Open shelf above a workbench, lifted on and off by hand together with its brackets.

- At least 1,000 x 250 mm; 20 kg spread over it, with no visible sag.
- Three upright tracks at 580 mm centres. The shelf's rear edge runs 1 mm in front of their faces.
- One steel bracket on each track, with a seat 1.9 mm thick reaching 250 mm forward. Screws, 4 x 16 mm, come up through it 65 and 225 mm in front of the track, 12 mm to one side of its centre line. The outer two brackets have their screws inward; the middle one may be of either hand.
- 30 to 65 % humidity; the brackets allow for swelling.
- Made 4,000 times a year.

The span is short, so strength is no problem: at 20 mm thick, edge-glued ash sags about 0.1 mm at most between brackets. The screws decide the thickness instead. They enter 14 mm, and their 15 mm pilot holes leave 5 mm of wood above.

The board is 1,200 x 300 mm, with the grain along its length. It covers all three tracks and goes 51 mm beyond the brackets' tips.

There are eight pilots for six screws. The middle pair is repeated on both sides of the centre line, so one shelf suits either hand of middle bracket and can go at any level.

The router cuts the pilots and a relief under the front edge from below, then the outline from above. The relief is 9 high and 14 deep and stops 10 short of each end. Front corners are rounded 5 mm and the edges broken 1 mm, as hands lift the shelf there. The relief's own edges are broken 1 mm too: a break round the outline alone would leave them sharp, the lip's lower edge among them, and that is where the fingers pull. Lacquer finishes it.

The model, in FreeCAD:

```python
"""Shelf. y = 0 is its rear edge, 1 mm in front of the tracks' faces, and z = 0 its underside."""

import FreeCAD as App
import Part
from FreeCAD import Vector

T, WIDTH = 20, 1200
EDGE_BREAK = 1
POST_PITCH = 580
ARM_SCREW_X, ARM_SCREW_Y = 12, (-65, -225)
SHELF_D, SHELF_R, SHELF_GAP = 300, 5, 1
REBATE_H, REBATE_W, REBATE_STOP, REBATE_R = 9, 14, 10, 6.5  # relief under the front edge
PILOT_4 = 2.8
PILOT_DEPTH = 15
BOTH = (-1, 1)


def shelf_holes():
    xs = [s * x for s in BOTH for x in (ARM_SCREW_X, POST_PITCH - ARM_SCREW_X)]
    return [(x, y + SHELF_GAP) for x in xs for y in ARM_SCREW_Y]


def upright_edges(shape):
    return [e for e in shape.Edges if e.BoundBox.ZLength > 0.1]


def top_face(shape):
    return max(shape.Faces, key=lambda f: f.CenterOfMass.z)


def bottom_face(shape):
    return min(shape.Faces, key=lambda f: f.CenterOfMass.z)


def rear_face(shape):
    return max(shape.Faces, key=lambda f: f.CenterOfMass.y)


length = WIDTH - 2 * REBATE_STOP
rebate = Part.makeBox(length, 2 * REBATE_W, REBATE_H, Vector(-length / 2, -SHELF_D - REBATE_W, 0))
rebate = rebate.makeFillet(REBATE_R, upright_edges(rebate))

# These break the relief's own edges, in the underside and in the front; the second takes the lip's lower edge
length = WIDTH - 2 * (REBATE_STOP - EDGE_BREAK)
width = 2 * (REBATE_W + EDGE_BREAK)
under_break = Part.makeBox(
    length, width, 2 * EDGE_BREAK, Vector(-length / 2, -SHELF_D - width / 2, -EDGE_BREAK)
)
under_break = under_break.makeFillet(REBATE_R + EDGE_BREAK, upright_edges(under_break))
under_break = under_break.makeChamfer(EDGE_BREAK, top_face(under_break).Edges)

height = 2 * (REBATE_H + EDGE_BREAK)
front_break = Part.makeBox(
    length, 2 * EDGE_BREAK, height, Vector(-length / 2, -SHELF_D - EDGE_BREAK, -height / 2)
)
front_break = front_break.makeChamfer(EDGE_BREAK, rear_face(front_break).Edges)

pilots = [Part.makeCylinder(PILOT_4 / 2, PILOT_DEPTH, Vector(x, y, 0)) for x, y in shelf_holes()]

shelf = Part.makeBox(WIDTH, SHELF_D, T, Vector(-WIDTH / 2, -SHELF_D, 0))
front_corners = [e for e in upright_edges(shelf) if e.CenterOfMass.y < -SHELF_D / 2]
shelf = shelf.makeFillet(SHELF_R, front_corners)
shelf = shelf.makeChamfer(EDGE_BREAK, top_face(shelf).Edges + bottom_face(shelf).Edges)
for tool in [rebate, under_break, front_break] + pilots:
    shelf = shelf.cut(tool)

result = shelf.removeSplitter()
Part.show(result)
```
